A spray head on a stalk hangs from this part beneath a drone's rear motor, and is tilted by hand to set the spray. Take the stalk's pivot as datum, with its axis along y. The motor mount's flat underside lies 48 mm above, and two M5 bolts come down through it at x = ±14, y = 0, each with a lock nut. The stalk's flat side lies at y = -6 and is clamped there by a knob with an M8 stud, which comes from the side of negative y. Its head swings 26 degrees each way within a 30 mm radius. Below the head the stalk is round, 32 mm across and centred on y = 0, so it reaches under the bracket to y = -16. This body begins at a flat shoulder 28 mm below the pivot and swings with the head.

Stalk and head weigh about 0.4 kg and reach 230 mm down. Rotor vibration, crop chemicals and hosing are constant. The yearly need is 8,000.

The stalk is held by friction alone, so the bracket needs a broad flat face for it and a stiff way up to the motor mount. I mould an angle in glass-filled nylon, which stands the chemicals and damps some vibration.

The upright has its flat face at y = -6, with an 8.3 mm hole for the stud. It is 14 mm deep, but hollowed by 10 mm from the knob's side. That leaves a 4 mm plate with a rim round it, stiff without a thick section that would sink.

The top flange is 4.5 mm thick and 36 mm deep, and reaches over the stalk to take both bolts on their line at y = 0. Its underside is 43.5 mm above the pivot, so the nuts stay clear of the swinging head. A slide forms the top, and the two 5.5 mm holes are drilled in a jig.

The upright ends 24 mm below the pivot, and its hollow 21 mm. If both reached 2 mm lower, the upright's rounded lower corners would stop the stalk's shoulder at about 18 degrees of tilt, and at 26 degrees they would overlap it by 0.6 mm. As it is, 1.1 mm of air is left at full tilt.

The inside corner between flange and flat face has a radius of 1.3 mm, because vibration would start a crack in a sharp one. The nuts' corners leave 1.4 mm for it. The edge round the hollow's floor, on the other side of the same plate, has the same radius.

The part in build123d (millimetres):

```python
"""Stalk bracket."""

import math
from collections import namedtuple
from functools import cache
from build123d import *

X = Vector(1, 0, 0)
Y = Vector(0, 1, 0)
Z = Vector(0, 0, 1)
DRAFT = 1
COVE = 1.3  # inside corners; the nuts leave 1.4 beside the flat face
CLEAR = {3: 3.4, 4: 4.5, 5: 5.5, 6: 6.6, 8: 9}  # ISO 273 medium
MOUNT_Z = (-30, 52)
MOUNT_BOLT_X = (-32, -4)
STALK_PIVOT = (-18, 0, -78)
STALK_FACE = -6
Drilling = namedtuple("Drilling", "at along d depth tap thread ream flat", defaults=(0, 0, False, False))


def sin(angle):
    return math.sin(math.radians(angle))


def tan(angle):
    return math.tan(math.radians(angle))


def across(x):
    """The sketch plane (y, z) at a station."""
    return Plane.YZ.offset(x)


def beside(y):
    """The sketch plane (x, z) at a distance from the middle."""
    return Plane.XZ.offset(-y)


def outline(points, plane):
    """A sketch through corners (u, v) or (u, v, radius)."""
    spots, ends = [Vector(*p[:2]) for p in points], []
    for k, (spot, point) in enumerate(zip(spots, points)):
        radius = point[2] if len(point) > 2 else 0
        back, on = (spots[k - 1] - spot).normalized(), (spots[(k + 1) % len(spots)] - spot).normalized()
        half = back.get_angle(on) / 2
        ends.append([spot + back * radius / tan(half), spot + (back + on).normalized() * (radius / sin(half) - radius), spot + on * radius / tan(half)] if radius > 0 else [spot])
    edges = []
    for here, there in zip(ends, ends[1:] + ends[:1]):
        if len(here) == 3:
            edges.append(Edge.make_three_point_arc(*here))
        if (there[0] - here[-1]).length > 1e-6:
            edges.append(Edge.make_line(here[-1], there[0]))
    return plane * Face(Wire(edges))


def oblong(u0, u1, v0, v1, radius=0):
    return [(u0, v0, radius), (u1, v0, radius), (u1, v1, radius), (u0, v1, radius)]


def about_v(half):
    """A half outline, completed by its image in the second axis."""
    half = [p for p in half if p[0]]
    return [*half, *((-p[0], *p[1:]) for p in half[::-1])]


def pad(sketch, way, draft=0, mode=Mode.ADD):
    """Extrudes a sketch by a vector; with draft it narrows on the way."""
    extrude(sketch if sketch.normal_at().dot(way) > 0 else sketch.mirror(Plane(sketch)).face(), way.length, dir=way.normalized(), taper=draft, mode=mode)


def cut(sketch, way, draft=0):
    pad(sketch, way, draft, Mode.SUBTRACT)


def post(d, at, way, draft=0, mode=Mode.ADD):
    turned([(0, 0), (d / 2, 0), (d / 2 - way.length * tan(draft), way.length), (0, way.length)], at, way, mode)


def well(d, at, way, draft=0):
    post(d, at, way, draft, Mode.SUBTRACT)


def turned(points, at=(0, 0, 0), way=Z, mode=Mode.ADD):
    """Revolves corners (radius, height) about an axis."""
    way = way.normalized()
    out = Plane(at, z_dir=way).x_dir.rotate(Axis((0, 0, 0), way), 37)
    revolve(outline(points, Plane(at, x_dir=out, z_dir=out.cross(way))), Axis(at, way), mode=mode)


def slice_off(at, way):
    """Takes away all that lies beyond a plane."""
    split(bisect_by=Plane(at, z_dir=way), keep=Keep.BOTTOM)


def pocket(sketch, way, draft, radius=COVE):
    """Cuts a room whose walls meet its floor in a radius."""
    with BuildPart(mode=Mode.PRIVATE) as room:
        pad(sketch, way, draft)
        fillet(room.faces().sort_by(Axis((0, 0, 0), way))[-1].edges(), radius)
    add(room.part, mode=Mode.SUBTRACT)


def drilled(at, along, d, depth):
    return Drilling(Vector(at), along, d, depth)


def drill(holes):
    """Cuts holes as drill, reamer, spot facer and tap leave them."""
    tools = []
    for hole in holes:
        mouth = [(hole.tap / 2, -1), (hole.tap / 2, hole.thread), (hole.d / 2, hole.thread)] if hole.tap else [(hole.d / 2, -1)]
        with BuildPart(mode=Mode.PRIVATE) as tool:
            turned([(0, -1), *mouth, (hole.d / 2, hole.depth), (0, hole.depth + (0 if hole.flat else 0.3 * hole.d))], hole.at, hole.along)
        tools.append(tool.part)
    for tool in tools:
        add(tool, mode=Mode.SUBTRACT)


BRACKET_TOP = MOUNT_Z[0] - STALK_PIVOT[2]
BRACKET_T = 4.5
BRACKET_HOLES = [hole for x in MOUNT_BOLT_X for hole in [drilled((x - STALK_PIVOT[0], 0, BRACKET_TOP), -Z, CLEAR[5], 6)]]


@cache
def bracket_moulding():
    side = about_v([(27, BRACKET_TOP + 2), (24, 26, 20), (29, 4, 24), (22, -24, 18)])  # clears the stalk's shoulder at full tilt
    under = BRACKET_TOP - BRACKET_T - 0.05
    with BuildPart() as bracket:
        pad(outline(side, beside(STALK_FACE)), -Y * 14, DRAFT)
        pocket(outline(about_v([(23, BRACKET_TOP - BRACKET_T, 2), (21, 26, 23), (26, 4, 21), (19.6, -21, 15)]), beside(STALK_FACE - 14)), Y * 10, 2)
        pad(outline(oblong(-26, 26, under - COVE - 0.05, BRACKET_TOP + 2), beside(STALK_FACE)), Y * 22, 0.5)
        # the room under the flange leaves a radius against the flat face
        cut(outline([(STALK_FACE, under - 5), (STALK_FACE + 23, under - 5), (STALK_FACE + 23, under + 23 * tan(0.5)), (STALK_FACE, under, COVE)], across(-30)), X * 60)
        slice_off((0, 0, BRACKET_TOP), Z)
        well(8.3, (0, STALK_FACE, 0), -Y * 4, 0.5)
    return bracket.part


with BuildPart() as bracket:
    add(bracket_moulding())
    drill(BRACKET_HOLES)

result = bracket.part
```
